- Connects a thigh bar to the knee drive of an exoskeleton, which stands further out. The same piece serves left and right.
- Datum: knee axis at the gear's output face; y up, z outward.
- Drive: lug face at z = 48, top edge at y = 71, M5 threads at (±17, 63) and (±8, 53). The round body has 46 mm radius. Below the lug it has a flat shoulder at y = 46, 56 mm wide, which stands out to z = 54.
- Bar: 40 mm wide, z = -10 to 6, with cross grooves of 2 mm pitch and slot nuts for M5 screws at y = 96 and 116.
- At the shortest leg a neighbour comes down to y = 112. Its recess, 58 mm wide, takes in the bracket up to y = 125 and z = 24.
- A cable mount, 19 mm square with one M3 screw, sits on the front.
- Load: 456 N fore and aft at y = -160.
- Two a year.

Between bar and lug lies a step of about 40 mm, and the load twists whatever bridges it. At the bridging wall the lever is 235 mm, so the twist is 107 N m. A wall 50 mm wide and 8 thick sees 112 MPa of shear; 6061-T6 yields in shear near 159. Two 4 mm gussets stiffen it further and aren't counted.

I mill the bracket from solid, which gives a channel, teeth and lug face that are true to each other. The channel is 40.2 mm wide, and its teeth engage the bar's grooves so that the length can't slip.

The gussets slope from z = 55 at the wall to z = 10 at y = 124. At y = 112 they are down to z = 22, so the bracket slips into the neighbour's recess. The four lug screws are countersunk. M3 holes on both sides let one piece serve either leg.

The model, in FreeCAD:

```python
"""Knee bracket."""

import math
import FreeCAD as App
import Part
from FreeCAD import Vector

CLEAR = {3: 3.4, 4: 4.5, 5: 5.5, 6: 6.6}
SINK = {3: 6.72, 4: 8.96, 5: 11.2}  # heads to ISO 10642
CHANNEL_PLAY = 0.2
TOOTH_PITCH, TOOTH_H, TOOTH_GAP = 2, 0.8, 0.2  # flanks at 45 degrees, each row milled in one set-up to 0.02 in pitch; the tips stay clear
TOOTH_RUN, SOCKET_TEETH_W = 6, 31  # a seat's teeth run on so far past its two screws
MOUNT_D = 92
LUG_TOP = 71
LUG_FACE = 48
LUG_HOLES = [(-17, 63), (-8, 53), (8, 53), (17, 63)]
TONGUE_W = 50
BAR_W, INNER, BAR_FACE, OUTER = 40, -10, 6, 10  # the bar is 40 wide and lies from INNER to BAR_FACE; OUTER is the outside of the plate that it is screwed to
BRACKET_FLOOR, BRACKET_TOP, BRACKET_FACE, GUSSET_T, GUSSET_R = 79, 124, 55, 4, 7.5
BRACKET_SCREWS = (96, 116)
TIE_MOUNT_AT = (85, 28)


def prism(points, width):
    """A section given in y and z, extruded along x to both sides of the middle."""
    corners = [Vector(-width / 2, y, z) for y, z in points]
    return Part.Face(Part.makePolygon(corners + corners[:1])).extrude(Vector(width, 0, 0))


def block(width, y, z):
    """A box about the middle, between two y and two z."""
    return Part.makeBox(width, y[1] - y[0], z[1] - z[0], Vector(-width / 2, y[0], z[0]))


def tooth_places(screws):
    """Middles of the teeth round two screws."""
    first, last = min(screws) - TOOTH_RUN, max(screws) + TOOTH_RUN
    return [first + (k + 0.5) * TOOTH_PITCH for k in range(round((last - first) / TOOTH_PITCH))]


def serration(places, floor, height):
    """Section of a row of teeth on a floor; a negative height points them down."""
    half, back = TOOTH_PITCH / 2, floor - math.copysign(1, height)
    flanks = [(-half, 0), (abs(height) - half, height), (half - abs(height), height), (half, 0)]
    points = list(dict.fromkeys((place + along, floor + rise) for place in sorted(places) for along, rise in flanks))
    return [*points, (points[-1][0], back), (points[0][0], back)]


CHANNEL = BAR_W + CHANNEL_PLAY
SEAT_FLOOR = BAR_FACE + TOOTH_GAP
BRACKET_HOLES = [(0, y) for y in BRACKET_SCREWS]
BRACKET_TEETH = tooth_places(BRACKET_SCREWS)

side = [(LUG_TOP, INNER), (BRACKET_TOP, INNER), (BRACKET_TOP, OUTER), (BRACKET_FLOOR, BRACKET_FACE), (MOUNT_D / 2 + CHANNEL_PLAY, BRACKET_FACE),
        (MOUNT_D / 2 + CHANNEL_PLAY, LUG_FACE), (LUG_TOP, LUG_FACE)]
bracket = prism(side, TONGUE_W)
bracket = bracket.cut(block(CHANNEL, (LUG_TOP, BRACKET_TOP), (INNER, SEAT_FLOOR)))
bracket = bracket.fuse(prism(serration(BRACKET_TEETH, SEAT_FLOOR, -TOOTH_H), SOCKET_TEETH_W)).removeSplitter()

pocket = block(TONGUE_W - 2 * GUSSET_T, (BRACKET_FLOOR, 2 * BRACKET_TOP), (OUTER, OUTER + BRACKET_FACE))
upright = [e for e in pocket.Edges if e.BoundBox.ZLength > BRACKET_FACE / 2]
bracket = bracket.cut(pocket.makeFillet(GUSSET_R, upright))

for x, y in BRACKET_HOLES:
    bracket = bracket.cut(Part.makeCylinder(CLEAR[5] / 2, OUTER - INNER, Vector(x, y, INNER)))
bracket = bracket.cut(Part.makeCylinder(3 / 2, TONGUE_W, Vector(-TONGUE_W / 2, *TIE_MOUNT_AT), Vector(1, 0, 0)))
for x, y in LUG_HOLES:
    top, down = Vector(x, y, BRACKET_FACE), Vector(0, 0, -1)
    bracket = bracket.cut(Part.makeCylinder(CLEAR[5] / 2, BRACKET_FACE - LUG_FACE, top, down))
    bracket = bracket.cut(Part.makeCone(SINK[5] / 2, CLEAR[5] / 2, (SINK[5] - CLEAR[5]) / 2, top, down))

result = bracket.removeSplitter()
Part.show(result)
```
